The rod links the piston of a small air cylinder to its end plate, through a lip seal and a 6.0 mm cover bore, at up to 500 mm/s. From the plate's back face, where an M3 bolt reaches 6.3 mm into the rod, it is 56.4 mm to the keeper that the rod must clamp. The keeper is 2.5 mm thick with a 4.1 mm hole; behind it the piston has a 4.0 mm register, 2.7 mm deep, then an M3 thread down to 7.3 mm. Air pushes with 90 N and end stops pull with up to 750 N. The rod has to be held against turning in the 6 mm gap behind the retracted plate.

The exposed rod must stay smooth for the seal without plating, so it is 303 stainless bar, ends turned and then ground to 5.96 mm. That leaves 0.02 mm a side in the cover.

At the piston end, the stud divides its work. A 3.98 mm pilot, 3.8 mm long, passes through the keeper and centres the piston; the M3 thread beyond it only clamps. The end blow puts 750 / 5.03 = 150 MPa in that thread, the rod's most stressed section and acceptable as an occasional peak.

Two flats at the plate end, 5 mm across and 3 mm long, take a thin spanner within the gap. They run out in 30° ramps, because the seal is pushed over them at assembly and a square step could cut its lip. The M3 hole is threaded 8 mm deep, 1.7 mm more than the bolt uses.

The model, in CadQuery:

```python
"""Piston rod. The shoulder that the magnet keeper bears on lies at z = 0."""

from math import radians, tan
import cadquery as cq

STROKE = 40
OVERTRAVEL = 0.4  # left before the front stop as drawn: the stroke may be 1.5 long but never short
BODY_L = 29 + STROKE
PLATE_GAP = 6  # body to plate when retracted: a pinch point that the host machine has to guard
DRILL_POINT = 140
PITCH = {3: 0.5, 4: 0.7, 5: 0.8}  # ISO metric coarse
THREAD_SINK = 0.2  # countersink beyond a thread's major radius
RING_MARGIN = 1.5
ROD_D, ROD_PLAY, ROD_CHAMFER = 6, 0.04, 0.5
ROD_FLATS = 5
ROD_FLATS_L = 3
ROD_RAMP = 30  # the flats run out in ramps, which lift the rod seal's lip onto the rod
ROD_THREAD, ROD_THREAD_DEPTH, ROD_DRILL_DEPTH = 3, 8, 9.5
STUD_THREAD = 3
STUD_L = 9
PILOT_D, PILOT_L, PILOT_PLAY, PILOT_EDGE = 4, 3.8, 0.02, 0.15  # centres the piston on the rod
COLLAR_L = 6.3
KEEPER_T = 1.2
NOSE_L = 1.3
BUMPER_L = 2.5
RING_T = 1
COVER_DEPTH = RING_MARGIN + RING_T
PLATE_Y = BODY_L + PLATE_GAP + STROKE
COLLAR_Y = BODY_L - COVER_DEPTH - COLLAR_L
KEEPER_Y = COLLAR_Y - OVERTRAVEL - BUMPER_L - KEEPER_T
ROD_Y = KEEPER_Y + KEEPER_T + NOSE_L
ROD_L = PLATE_Y - ROD_Y


def point_length(d):
    """Length of a drill's point."""
    return d / 2 / tan(radians(DRILL_POINT / 2))


def tapped(thread, depth, drill_depth):
    """The space of a blind tapped hole with its mouth at the origin."""
    drill = thread - PITCH[thread]
    return (
        cq.Workplane("XZ")
        .polyline([
            (0, 0),
            (thread / 2 + THREAD_SINK, 0),
            (thread / 2, -THREAD_SINK),
            (thread / 2, -depth),
            (drill / 2, -depth),
            (drill / 2, -drill_depth),
            (0, -drill_depth - point_length(drill)),
        ])
        .close()
        .revolve(360, (0, 0, 0), (0, 1, 0))
    )


stud = cq.Workplane("XY").circle(STUD_THREAD / 2).extrude(-STUD_L).faces("<Z").chamfer(ROD_CHAMFER)
pilot = cq.Workplane("XY").circle((PILOT_D - PILOT_PLAY) / 2).extrude(-PILOT_L).faces("<Z").chamfer(PILOT_EDGE)

# Spanner flats and their ramps
foot, ramp = ROD_L - ROD_FLATS_L, (ROD_D - ROD_FLATS) / 2 / tan(radians(ROD_RAMP))
flats = (
    cq.Workplane("YZ")
    .polyline([(ROD_FLATS / 2, ROD_L), (ROD_FLATS / 2, foot), (ROD_D / 2, foot - ramp), (ROD_D / 2, ROD_L)])
    .close()
    .extrude(ROD_D, both=True)
    .mirror("XZ", union=True)
)

rod = (
    cq.Workplane("XY")
    .circle((ROD_D - ROD_PLAY) / 2)
    .extrude(ROD_L)
    .faces(">Z")
    .chamfer(ROD_CHAMFER)
    .union(pilot)
    .union(stud)
    .cut(tapped(ROD_THREAD, ROD_THREAD_DEPTH, ROD_DRILL_DEPTH).translate((0, 0, ROD_L)))
    .cut(flats)
)

result = rod
```
